In a ratcheting pipe cutter this pawl passes the squeeze of the hand lever to the toothed blade. Datum: its pivot pin in the lever, 4.9 mm; x toward the grip, y up, lever at rest.

- Lever pivot at (−17, −3); each squeeze turns the lever 30° anticlockwise and must advance the blade one tooth.
- Blade: 3 mm thick, in the middle plane, pivot at (−50, 41.5); radial tooth faces between radii 44 and 47 mm, 8° apart, to be pushed upward.
- Force up to 2.9 kN.
- Space between the lever's walls: 12.8 mm at the narrowest. A spring coil, 8.6 mm across and 6.6 mm long, sits on the pin in the middle.
- The lever's floor lies about 7.9 mm below the pin at x = −5. It must hold the pawl off the teeth when the lever is pulled outward.
- 50,000 a year; cost matters.

The spring takes the middle of the pin, so the pawl has to straddle it. A folded U does that: two wedge-shaped sides on the pin, joined by a bridge whose front edge catches the teeth. I press it from 2 mm C45 in a progressive die, then harden and blacken it. A milled fork would do the same job at a higher cost.

It is 12.4 mm wide outside, so the lever's walls support the pin close beside each side. Inside, 8.4 mm is left for the 6.6 mm coil. The two eyes bear at 2.9 kN / (2 × 2 × 4.9 mm) = 148 MPa, with at least 3.7 mm of steel round them.

The bridge's front edge stands 25 mm from the pin. The folds have a 3 mm inside radius, generous for this steel. At the bottom each side has a rounded toe that lands on the lever's floor, so an outward pull takes the pawl away from the teeth.

CAD program (FreeCAD, mm):

```python
"""Drive pawl. A folded U: its sides straddle the teeth, and the front edge of its bridge pushes them.

The origin is on the pin's axis, midway between the sides. The pawl is drawn with its bridge level:
turn it 27.3 degrees clockwise about the pin for its place in the lever at rest.
"""

import FreeCAD as App
import Part
from FreeCAD import Vector
from math import cos, radians, sin

PAWL_EYE = 5.1
PAWL_T = 2
PAWL_WIDTH = 12.4
PAWL_BEND_R = 3
BRIDGE_TOP, BRIDGE_FRONT, BRIDGE_BACK = 17.4, -17.8, -4.8
PAWL_TOE, PAWL_HEEL = (-2, -9.6, 1.5), (8.6, -1.1, 6.4)  # the lever's floor lifts the pawl by its toe


def fold_edge(top, foot):
    """An edge of the pawl's side, where it runs on through the fold: degrees from the bridge, and x there."""
    slant = (foot[0] - top[0]) / (top[1] - foot[1])
    return [(angle, top[0] + slant * (PAWL_BEND_R + PAWL_T) * (1 - cos(radians(angle)))) for angle in range(0, 91, 15)]


FOLD_FRONT = fold_edge((BRIDGE_FRONT, BRIDGE_TOP), PAWL_TOE)
FOLD_BACK = fold_edge((BRIDGE_BACK, BRIDGE_TOP), PAWL_HEEL)
FOLD_Y, FOLD_Z = BRIDGE_TOP - PAWL_T - PAWL_BEND_R, PAWL_WIDTH / 2 - PAWL_T - PAWL_BEND_R  # the fold's axis

sections = []
for (angle, front), (_, back) in zip(FOLD_FRONT, FOLD_BACK):
    a = radians(angle)
    corners = [
        Vector(x, FOLD_Y + r * cos(a), FOLD_Z + r * sin(a))
        for x, r in (
            (front, PAWL_BEND_R),
            (back, PAWL_BEND_R),
            (back, PAWL_BEND_R + PAWL_T),
            (front, PAWL_BEND_R + PAWL_T),
        )
    ]
    sections.append(Part.makePolygon(corners + corners[:1]))
fold = Part.makeLoft(sections, True, False, False, 8)  # solid, not ruled, not closed, degree up to 8

outline = [
    Vector(x, y, PAWL_WIDTH / 2)
    for x, y in ((FOLD_FRONT[-1][1], FOLD_Y), PAWL_TOE[:2], PAWL_HEEL[:2], (FOLD_BACK[-1][1], FOLD_Y))
]
side = Part.Face(Part.makePolygon(outline + outline[:1])).extrude(Vector(0, 0, -PAWL_T))
for x, y, radius in (PAWL_TOE, PAWL_HEEL):
    middle = Vector(x, y, PAWL_WIDTH / 2 - PAWL_T / 2)
    corner = min(side.Edges, key=lambda edge: edge.CenterOfMass.distanceToPoint(middle))
    side = side.makeFillet(radius, [corner])
side = side.cut(Part.makeCylinder(PAWL_EYE / 2, PAWL_WIDTH))

bridge = Part.makeBox(
    BRIDGE_BACK - BRIDGE_FRONT, PAWL_T, FOLD_Z, Vector(BRIDGE_FRONT, BRIDGE_TOP - PAWL_T, 0)
)

half = side.fuse(fold).fuse(bridge)
pawl = half.fuse(half.mirror(Vector(0, 0, 0), Vector(0, 0, 1))).removeSplitter()

result = pawl
Part.show(result)
```
